All the drive electronics of a small indoor robot sit on this one part, which goes in from the front as a finished unit. Datum: axle centre, x forward, y left.

It rests on two cross beams by M5 threads at x = ±235, y = ±88. Frame rails leave y = ±115.5 free. Motors rise to 12 mm below its seat.

It carries, with M4 screws:
- two amplifiers at (−40, ±52), screws 120 apart along x;
- with screws along y: contactor (−203, −58), 56 apart; terminal block (−125, −5.5), 170; fuse holder (−188, 18), 52; socket (−215, 10), 42.

A controller board at (135, 0) has M3 holes on 150 × 110. Motor leads of 6, 4 and 3 mm drop at (175, −78) and (−175, 78).

The amplifiers need cooling, and every case an earth. Fitters press plugs in with up to 50 N. Nothing can be held from below once it is in. Ten are built a year.

The tray has to be a stiff, conducting floor: it spans 470 mm between its screws. I use 2.28 mm aluminium, laser cut and left bare, so that it spreads the amplifiers' heat and earths their cases.

Flat, the sheet would sag about 7 mm under 50 N at mid-span. Folding both long edges up by 20 mm makes the section some forty times stiffer, and the sag along the tray falls to about 0.2 mm. Midway between the folds the floor itself dips another 0.5 mm, so a press there gives about 0.7 mm in all, a tenth of the flat sheet's. The edges turn up because the motors leave only 12 mm below.

At 500 × 216 mm it covers both beams and clears each rail by 7.5 mm as it slides in.

The unit holes are sized for self-clinching M4 nuts and the board's for clinched standoffs, so every screw turns from above. The two 30 mm lead holes take grommets.

CAD program (FreeCAD, mm):

```python
"""Electronics tray. x and y run from the axle centre; z = 0 is the tray's underside, 59 above it."""

import FreeCAD as App
import Part
from FreeCAD import Vector

SHEET = 2.28
SHEET_R = 2.5
CLEAR = {3: 3.4, 4: 4.5, 5: 5.5, 6: 6.6, 8: 9}
CLINCH = {3: (4.2, 6.3, 1.5), 4: (5.4, 7.9, 2), 6: (8.7, 11, 4)}  # self-clinching nut: hole, across, high
CLINCH_HOLE = CLINCH[4][0]
STANDOFF_HOLE = 4.2  # M3 self-clinching standoff
CASTOR_X = 235
TRAY, TRAY_LIP, TRAY_BOLT_Y = (500, 216), 20, 88
MOTOR_HOLE_AT, MOTOR_HOLE = (175, -78), 30
AMPLIFIER = (110, 76, 25, 120, {"supply": (-42, 0), "motor": (10, 0), "signal": (42, 0)})
CONTACTOR = (44, 40, 44, 56, {"in": (-11, 9), "out": (11, 9), "coil": (0, -11)})
BLOCK_WAYS = ["frame", "from contactor", "to contactor", "right amplifier", "5 V converter", "controller", "12 V converter", "from fuse", "to switch", "from switch", "charge", "battery",
              "left amplifier", "release"]
BLOCK = (158, 34, 26, 170, {way: (11 * (k - 6.5), 0) for k, way in enumerate(BLOCK_WAYS)})
CHARGE_FUSE = (40, 20, 24, 52, {"in": (-14, 0), "out": (14, 0)})
BUMPER_SOCKET = (30, 16, 14, 42, {"plug": (-8, 0), "loom": (8, 0)})  # takes the rear bumper's short lead
TRAY_UNITS = {"right amplifier": (AMPLIFIER, -40, -52, 0), "left amplifier": (AMPLIFIER, -40, 52, 0), "contactor": (CONTACTOR, -203, -58, -90), "block": (BLOCK, -125, -5.5, 90),
              "charge fuse": (CHARGE_FUSE, -188, 18, 90), "bumper socket": (BUMPER_SOCKET, -215, 10, 90)}  # unit, x, y, turn
CONTROLLER_HOLES = (150, 110)
CONTROLLER_X = 135
SIDES = (1, -1)


def rounded_block(width, bottom, radius):
    """A block as long as the tray, from bottom up to the lips' top, with its two long lower edges rounded."""
    block = Part.makeBox(TRAY[0], width, TRAY_LIP - bottom, Vector(-TRAY[0] / 2, -width / 2, bottom))
    edges = [e for e in block.Edges if abs(e.CenterOfMass.x) < 1e-4 and abs(e.CenterOfMass.z - bottom) < 1e-4]
    return block.makeFillet(radius, edges)


def grid(pitch):
    return [(sx * pitch[0] / 2, sy * pitch[1] / 2) for sx in SIDES for sy in SIDES]


def turned_about(point, angle, origin=(0, 0)):
    v = App.Rotation(Vector(0, 0, 1), angle).multVec(Vector(point[0], point[1], 0))
    return origin[0] + v.x, origin[1] + v.y


def unit_screws(units):
    return [turned_about((s * unit[3] / 2, 0), turn, (x, y)) for unit, x, y, turn in units.values() for s in SIDES]


TRAY_BOLTS = grid((2 * CASTOR_X, 2 * TRAY_BOLT_Y))
MOTOR_HOLES = [turned_about(MOTOR_HOLE_AT, a) for a in (0, 180)]
CONTROLLER_FEET = [(CONTROLLER_X + x, y) for x, y in grid(CONTROLLER_HOLES)]

tray = rounded_block(TRAY[1], 0, SHEET_R + SHEET).cut(rounded_block(TRAY[1] - 2 * SHEET, SHEET, SHEET_R))
holes = []
for places, d in ((TRAY_BOLTS, CLEAR[5]), (MOTOR_HOLES, MOTOR_HOLE), (unit_screws(TRAY_UNITS), CLINCH_HOLE), (CONTROLLER_FEET, STANDOFF_HOLE)):
    for x, y in places:
        holes.append(Part.makeCylinder(d / 2, SHEET, Vector(x, y, 0)))
tray = tray.cut(holes)

result = tray
Part.show(result)
```
